Three slot sensors tell a linear axis where its carriage is, and this piece, fixed to the carriage's end face, interrupts them. Lengths run out from that face, widths from the centre line, heights from the module's underside. The end face has two M3 threads, at 36 mm out and 58 mm up, and at 31 mm out and 62.5 mm up. The sensors' slots are 6 mm wide, centred 54.6 mm out, and open from 20.2 to 28 mm height. They must be blocked from 6.5 mm to 32.5 mm beyond the face. A housing is passed on the way: 26 mm to its side, with a foot 47 mm out and 35 mm high. A 16 mm grease coupler, centred 8.5 mm from the face, must get at a nipple 40 mm out and 43 mm high, and leave sideways, rising at 30° from level. One per axis, 1,200 a year.

The flag must reach over the housing's foot and down into the slots, which a bent strip does in one piece: 2 mm S355, laser-cut, bent and painted black. A tab bends up against the carriage's end, a deck runs outward at 50 mm height, and a blade bends down to 23.5 mm, 4.5 mm into the slots.

Near the carriage the deck is only a 13 mm wide neck, from 27 to 40 mm out. Its full width starts 17.5 mm from the face, 1 mm beyond the grease coupler.

The blade has 1.9 mm to the nearer side of the slot. The screws are 6.7 mm apart and the blade's tip about 37 mm below them, so 3.2 mm holes let it stray 0.2 / 6.7 × 37 = 1.1 mm. Ordinary 3.4 mm holes would allow 2.2 mm and let it touch.

The part in build123d (millimetres):

```python
"""Sensor flag."""

from build123d import *

TO_MOTOR = (1, 0, 0)
HIGH = (Align.CENTER, Align.CENTER, Align.MAX)
BLOCK_X = 35
BLOCK_L = 40
CARRIAGE_L = 125
NUT_X = -CARRIAGE_L / 2
GUN_D = 16  # a grease gun's coupler, on a pipe of 10
ELBOW_RISE = 16
ELBOW_X = BLOCK_X + BLOCK_L / 2
FLAG_T, FLAG_R, FLAG_L, FLAG_Z, FLAG_INNER_Y, FLAG_BLADE_Y = 2, 2, 52.5, 50, -27, -55.5
FLAG_NECK = ELBOW_X + ELBOW_RISE + GUN_D / 2 + 1 + NUT_X  # the deck begins beyond the grease gun's way
FLAG_NECK_Y, FLAG_TAB_Z, FLAG_TIP_X = -40, 66.5, -6.5
FLAG_SKIRT_Z = 38
FLAG_TIP_Z = 23.5
FLAG_TIP_L = 26
FLAG_HOLES, FLAG_HOLE_D = [(-36, 58), (-31, 62.5)], 3.2  # ISO 273 fine: the screws clock the blade into the sensors' gap


def rounded_outline(corners):
    """A sketch through corners (u, v) or (u, v, radius)."""
    with BuildSketch() as sketch:
        with BuildLine():
            Polyline(*[c[:2] for c in corners], close=True)
        make_face()
        for u, v, radius in [c for c in corners if len(c) == 3]:
            fillet(sketch.vertices().sort_by_distance((u, v, 0))[0], radius)
    return sketch.sketch


def facing(spot, out):
    """A place whose z axis points along out."""
    return Plane(origin=spot, x_dir=(0, 1, 0) if out[0] else (1, 0, 0), z_dir=out).location


def bore(spots, out, d, depth, lead_in=0):
    """Flat-bottomed holes into a face that looks along out."""
    with Locations(*[facing(spot, out) for spot in spots]):
        Cylinder(d / 2, depth, align=HIGH, mode=Mode.SUBTRACT)
        if lead_in:
            Cone(d / 2, d / 2 + lead_in, lead_in, align=HIGH, mode=Mode.SUBTRACT)


def slab(x0, x1, y0, y1, z0, z1, mode=Mode.ADD):
    with Locations((x0, y0, z0)):
        Box(x1 - x0, y1 - y0, z1 - z0, align=Align.MIN, mode=mode)


under, outer = FLAG_Z - FLAG_T, FLAG_R + FLAG_T
with BuildPart() as flag:
    with BuildSketch(Plane.YZ.offset(-FLAG_L)):  # deck and skirt
        add(rounded_outline([(FLAG_INNER_Y, FLAG_Z), (FLAG_BLADE_Y, FLAG_Z, outer), (FLAG_BLADE_Y, FLAG_SKIRT_Z),
                             (FLAG_BLADE_Y + FLAG_T, FLAG_SKIRT_Z), (FLAG_BLADE_Y + FLAG_T, under, FLAG_R), (FLAG_INNER_Y, under)]))
    extrude(amount=FLAG_L - FLAG_NECK)
    slab(FLAG_TIP_X - FLAG_TIP_L, FLAG_TIP_X, FLAG_BLADE_Y, FLAG_BLADE_Y + FLAG_T, FLAG_TIP_Z, FLAG_SKIRT_Z)  # blade
    with BuildSketch(Plane.XZ.offset(-FLAG_INNER_Y)):  # neck, and tab on the carriage's end
        add(rounded_outline([(-FLAG_NECK, under), (0, under, outer), (0, FLAG_TAB_Z), (-FLAG_T, FLAG_TAB_Z), (-FLAG_T, FLAG_Z, FLAG_R), (-FLAG_NECK, FLAG_Z)]))
    extrude(amount=FLAG_INNER_Y - FLAG_NECK_Y)
    bore([(0, y, z) for y, z in FLAG_HOLES], TO_MOTOR, FLAG_HOLE_D, FLAG_T)

result = flag.part
```
